In a stage light, every LED needs its lens held true above it. Heights are from the circuit board, radii from the LED's axis. The LED's body is 8 mm across and 2.7 mm high; its leads, 0.3 mm high, reach a radius of 8 mm. The lens starts at a height of 3 mm and widens as a cone, whose reflecting surface must stay untouched, to a radius of 11.6 mm under its rim. The rim is 25.2 mm across and spans heights of 13.3 to 14.5 mm. A flat on it, 12 mm from the axis, sets the lens's direction and carries a gate stub 3.5 mm wide and up to 0.5 mm long. A cover plate lies at 16 mm, and the next LED is 34 mm away. The board may reach 85 °C. The lens weighs a few grams. Eighteen per light make 360,000 a year.

The LED itself is the best centre, so a web with an 8.3 mm hole fits round its body. The web lies 1.2 mm above the board, clear of the leads, and a foot ring 21 mm across stands on the board for gluing.

From there a thin cup widens round the cone to a ledge at 13.3 mm, which carries the lens by its rim only. The bore is 25.4 mm. Two hooks, each 6 mm wide, snap 0.35 mm over the rim. A window below each lets the mould form its underside with a straight pull, which matters at 360,000 a year.

Two ribs stand 0.1 mm from the lens's flat and stop it turning. They are 4.5 mm apart, so the gate stub lies free between them. The cup ends at 15.8 mm, 0.2 below the cover. Black polycarbonate stands the heat and absorbs stray light.

The part in CadQuery (millimetres):

```python
"""Lens holder. A cup that the LED's body centres."""

import cadquery as cq

STANDOFF_L = 16
LENS_D = 25.2
LENS_RIM = 1.2
LENS_SHOULDER = 10.3
LENS_FLAT = 12
LED_D = 8
LED_H = 2.7
LENS_Z = LED_H + 0.3
HOLDER_H, HOLDER_BORE, HOLDER_FOOT, HOLDER_WALL = STANDOFF_L - 0.2, LENS_D + 0.2, 21, 1.2
HOOK_W, HOOK_GRIP, HOOK_SILL = 6, 0.35, 8.5  # two hooks snap over the lens's rim, each above a window
KEY_W = 2
KEY_PITCH = 6.5
UP = (True, True, False)

seat, bore, foot, w = LENS_Z + LENS_SHOULDER, HOLDER_BORE / 2, HOLDER_FOOT / 2, HOLDER_WALL
catch, tip = seat + LENS_RIM, LENS_D / 2 - HOOK_GRIP

holder = (
    cq.Workplane("XZ")
    .polyline([
        (LED_D / 2 + 0.15, w), (foot - w - 0.1, w), (foot - w, 0), (foot, 0),
        (bore + 0.15, seat - w), (bore + w, seat - w), (bore + w + 0.1, HOLDER_H), (bore + 0.05, HOLDER_H),
        (bore, seat), (bore - 0.9, seat), (foot - 0.8, 2 * w), (LED_D / 2 + 0.15, 2 * w),
    ])
    .close()
    .revolve(360, (0, 0), (0, 1))
)
keys = (
    cq.Workplane("XY", origin=(LENS_FLAT + 0.6, 0, seat))
    .pushPoints([(0, -KEY_PITCH / 2), (0, KEY_PITCH / 2)])
    .box(1, KEY_W, HOLDER_H - seat, centered=UP)
)
windows = cq.Workplane("XY", origin=(0, 0, HOOK_SILL)).box(HOOK_W, 2 * LENS_D, catch - HOOK_SILL, centered=UP)
hook = (
    cq.Workplane("YZ")
    .polyline([(tip, catch), (bore + 0.3, catch), (bore + 0.3, HOLDER_H), (bore + 0.05, HOLDER_H), (tip, catch + 0.4)])
    .close()
    .extrude(HOOK_W / 2, both=True)
)

result = holder.union(keys).cut(windows).union(hook).union(hook.mirror("XZ"))
```
